Behind a robot's rear panel, three harness sockets need a common mount, so that the loom can be unplugged when the panel is drawn out.

Datum: midway between two M4 standoffs, 52 mm apart, which hold the mount 50 mm behind the panel; x sideways, z up.
- Sockets, without their ears: power 17 x 17 mm, signal 15 x 18 mm, user 11 x 19 mm. Each has two M3 screws 26 mm apart along its longer side, and ears 8 mm wide. Bodies pass 10 mm through toward the panel.
- Their leads come from panel connectors at (0, 0) for power, (0, 41) for signal and (-26.5, 36) for user.
- The mount leaves through a window 68 mm wide, from z -22 to 100.
- Plugs are pushed in and pulled out by hand.
- Dry indoors. 200 a year.

Each socket should sit close behind the connector that feeds it, so that the leads stay short. That puts power at the datum, signal 27 mm above it, and user beside signal at x -23.

A flat piece of 3 mm DC01 is enough, cut by laser, with six M3 threads tapped straight into it. At 0.5 mm pitch each thread has six turns, so no loose nuts are needed behind the sockets.

The outline is 64 mm wide at most, which leaves 2 mm on each side in the window. On the side of the user socket it keeps its full width from the standoff up. On the other side only an arm, 12 mm wide, reaches out to the standoff, and the space above it stays open for leads. The socket openings have 0.3 mm of play all round.

CAD program (CadQuery, mm):

```python
"""Plug plate."""

import cadquery as cq

CLEARANCE = {3: 3.4, 4: 4.5, 5: 5.5, 6: 6.6, 8: 9}


def grid(xs, ys):
    return [(x, y) for x in xs for y in ys]


def both(size):
    return -size, size


SOCKET_WALL = 2.5
POWER_SHELL_Z = 72
PANEL_PLAY = 0.3
HARNESS_PLUGS = {"power": (12, 12), "signal": (10, 13), "user": (6, 14)}  # w and l of its nose, which enters no other kind's socket
INLINE_HOLES = grid((0,), both(13))
INLINE_Z, INLINE_USER_X = 99, -23
INLINE_PLACES = {
    "power": cq.Location((0, POWER_SHELL_Z, 0), (0, 0, 1), 90),
    "signal": cq.Location((0, INLINE_Z, 0), (0, 0, 1), -90),
    "user": cq.Location((INLINE_USER_X, INLINE_Z, 0)),
}  # latches outward
PLUG_PLATE_W = 38
PLUG_PLATE_Z = (59, 117)
PLUG_PLATE_T = 3
PLUG_PLATE_ARM = 6
PLUG_PLATE_HOLES = grid(both(26), (POWER_SHELL_Z,))

PLUG_PLATE_M3 = [(place * cq.Location((x, y, 0))).toTuple()[0][:2] for place in INLINE_PLACES.values() for x, y in INLINE_HOLES]


def plug_plate_blank():
    """The brief's z is y here, and its datum lies at (0, 72); the plate is wider on the side of the user lead."""
    (arm, middle), side, (low, high) = PLUG_PLATE_HOLES[1], PLUG_PLATE_W / 2, PLUG_PLATE_Z
    under, over, end = middle - PLUG_PLATE_ARM, middle + PLUG_PLATE_ARM, arm + PLUG_PLATE_ARM
    corners = [(side, low), (side, under), (end, under), (end, over), (side, over), (side, high), (-end, high), (-end, under), (-side, under), (-side, low)]
    blank = cq.Workplane("XY").polyline(corners).close().extrude(PLUG_PLATE_T).edges("|Z").fillet(3)
    for kind, (w, l) in HARNESS_PLUGS.items():
        socket = (
            cq.Workplane(cq.Plane(INLINE_PLACES[kind]))
            .rect(w + 2 * (SOCKET_WALL + PANEL_PLAY), l + 2 * (SOCKET_WALL + PANEL_PLAY))
            .extrude(PLUG_PLATE_T)
            .edges("|Z")
            .fillet(0.8)
        )
        blank = blank.cut(socket)
    return blank


plate = (
    plug_plate_blank()
    .faces(">Z")
    .workplane(origin=(0, 0, 0))
    .pushPoints(PLUG_PLATE_HOLES)
    .hole(CLEARANCE[4])
    .faces(">Z")
    .workplane(origin=(0, 0, 0))
    .pushPoints(PLUG_PLATE_M3)
    .hole(3)
)

result = plate
```
